A 1 mm carbon cross rod carries two legs of a small walking robot, and this piece clamps the rod's middle into an open half-seat on the frame. Taking the rod's axis as datum, the frame's flat parting face lies 0.15 mm below it. That face reaches 4.7 mm inward and 3.4 mm outward, with pilots for M1.4 screws 1.8 mm either side of the rod. The legs' ears turn on the rod from 3.2 mm either side of the middle. A fall lifts the rod with 2 N a leg, and one leg alone, centred 16 mm out, tilts it with 32 N mm. The rod must not turn or slide, and must be removable. Ten are needed a year, for indoor use.

One loaded leg tries to tilt the rod in its seat, so the seat should be as long as the ears allow. At 5.4 mm it leaves them 0.5 mm each side, and the 32 N mm becomes a couple of about 9 N, 3.6 mm apart.

The cap is a plain block, 8 mm long, reaching 3.8 mm above the rod. Two screws, one on either side, pull it down evenly. A gap of 0.3 mm stays open at the parting, so the screws squeeze the rod and not the two halves. The seat is drawn as a 1.05 mm half-round, but its widened mouth, 0.3 mm deep, takes the flanks: the rod bears on a crown 0.45 mm wide and 0.05 mm deep, and it is mainly the screws' squeeze that holds it sideways. About 0.4 mm of resin remains between that mouth and each 1.5 mm screw hole.

It is resin-printed lying on its side, so that the seat stands upright and comes out round.

The model, in CadQuery:

```python
"""Hub cap. A square block. Two screws draw it down on the cross rod.
The origin lies on the rod's axis, at its middle: X points outward, Y along the rod, Z along the screws and away from the frame."""

import cadquery as cq

PIN_D = 1                           # the carbon cross rod
SEAT_BORE = 1.05
SNUG = 0.1                          # round a part that is only located
LEAD_IN = 0.3
SEAT_SHIFT = (SEAT_BORE - PIN_D) / 2        # a clamped rod lies on the floor of its seat
SCREW_CLEAR = 1.5
HUB_R = 3.4
HUB_W = 5.4
HUB_SCREW = 1.8
HUB_TOP, HUB_TAIL = 3.8, 4.6        # the cap's height over the cross rod's axis, and its reach inward
HUB_GAP = 0.3                       # what the hub's cap has left to close


def hub_parting():
    """What is cut from either half of a hub: the gap, the room of the other half, and the rod's seat with its lead-in."""
    reach = HUB_TAIL + SNUG
    mouth = (SEAT_BORE + LEAD_IN) / 2
    floor = -HUB_GAP / 2
    room = (
        cq.Workplane("XZ")
        .polyline([
            (-reach, floor),
            (-mouth, floor),
            (-mouth + LEAD_IN, floor - LEAD_IN),
            (mouth - LEAD_IN, floor - LEAD_IN),
            (mouth, floor),
            (reach, floor),
            (reach, floor + 2 * HUB_R),
            (-reach, floor + 2 * HUB_R),
        ])
        .close()
        .extrude(HUB_W / 2, both=True)
    )
    seat = (
        cq.Workplane("XZ")
        .center(0, SEAT_SHIFT)
        .circle(SEAT_BORE / 2)
        .extrude(HUB_W / 2, both=True)
    )
    return room.union(seat)


cap = (
    cq.Workplane("XY", origin=(-HUB_TAIL, 0, 0))
    .box(HUB_TAIL + HUB_R, HUB_W, HUB_TOP, centered=(False, True, False))
    .faces(">Z").edges("|Y").chamfer(SNUG)
    .cut(hub_parting().rotate((0, 0, 0), (0, 1, 0), 180))
)
screws = (
    cq.Workplane("XY")
    .rarray(2 * HUB_SCREW, 1, 2, 1)
    .circle(SCREW_CLEAR / 2)
    .extrude(HUB_TOP)
)

result = cap.cut(screws)
```
